- Anchors the bolt that tightens a mower's main drive belt.
- The bolt is an M8 eye bolt. It pulls a tensioning pulley upward along a vertical 4 mm steel plate.
- The bolt's axis is 13.5 mm from the plate's face and parallel to it. Its flanged nut, 18 mm across, bears 54 mm above the pulley's axis.
- Pull along the bolt: up to 500 N, with the engine's vibration.
- It joins the plate's inner face.
- Grass dust and damp.
- One in each of 300 machines a year.

The pull stands square to the tab and bends it where it meets the plate, so that edge decides the size. I laser-cut it from 4 mm S235 and weld it on by its edge. A folded bracket would need more room.

- With a 24 mm wide root, the stress is 500 × 13.5 / (24 × 4² / 6) = 105 MPa, under half of the steel's yield.
- The hole is 9 mm, a normal clearance for the M8 bolt.
- Its centre is 13.5 mm from the welded edge. The nut's flange stays 4.5 mm off the plate.
- Past the hole's centre the tab runs on 10.5 mm, so the whole flange bears on it.
- The free corners are rounded to 5 mm.

The model, in build123d:

```python
"""Draw tab. The bolt's axis is z, and its nut bears on z = 0. The edge at x = 13.5 is welded to the plate."""

from build123d import *

CLEAR = {3: 3.4, 4: 4.5, 5: 5.5, 6: 6.6, 8: 9, 10: 10.5}  # clearance holes, by thread
B2205 = (25, 33, 52, 18)
DECK_Y = 252
DECK_T = 4
GUARD_Y = DECK_Y + DECK_T
SEAT_Y = 233  # inner face of the rotor's bearings
ENGINE_Y = 175
CRANK_SHOULDER = 6
PULLEY_W = 18
PULLEY_HUB = 11
HUB_Y, CRANK_HUB_Y = SEAT_Y + B2205[3], ENGINE_Y + CRANK_SHOULDER
FLAIL_BELT_Y, GEN_BELT_Y = (y + PULLEY_HUB + PULLEY_W / 2 for y in (HUB_Y, CRANK_HUB_Y))
JOCKEY_HUB = 12
JOCKEY_SPACER = FLAIL_BELT_Y - JOCKEY_HUB / 2 - GUARD_Y
DRAW_EYE = (18, 9)
DRAW_Y = DECK_Y - JOCKEY_SPACER - DRAW_EYE[1] / 2


def outline(*corners):
    """A flat shape through corners (u, v) or (u, v, radius)."""
    with BuildSketch() as shape:
        Polygon(*[c[:2] for c in corners], align=None)
        for u, v, radius in [c for c in corners if len(c) == 3]:
            fillet(shape.vertices().sort_by_distance((u, v, 0))[0], radius)
    return shape.sketch


reach = DECK_Y - DRAW_Y
width = 24
hole = CLEAR[8]
thick = DECK_T

with BuildPart() as plate:
    with BuildSketch():
        nose = hole / 2 + 6
        add(outline((reach, -width / 2), (reach, width / 2), (-nose, width / 2, 5), (-nose, -width / 2, 5)))
        Circle(hole / 2, mode=Mode.SUBTRACT)
    extrude(amount=-thick)

result = plate.part
```
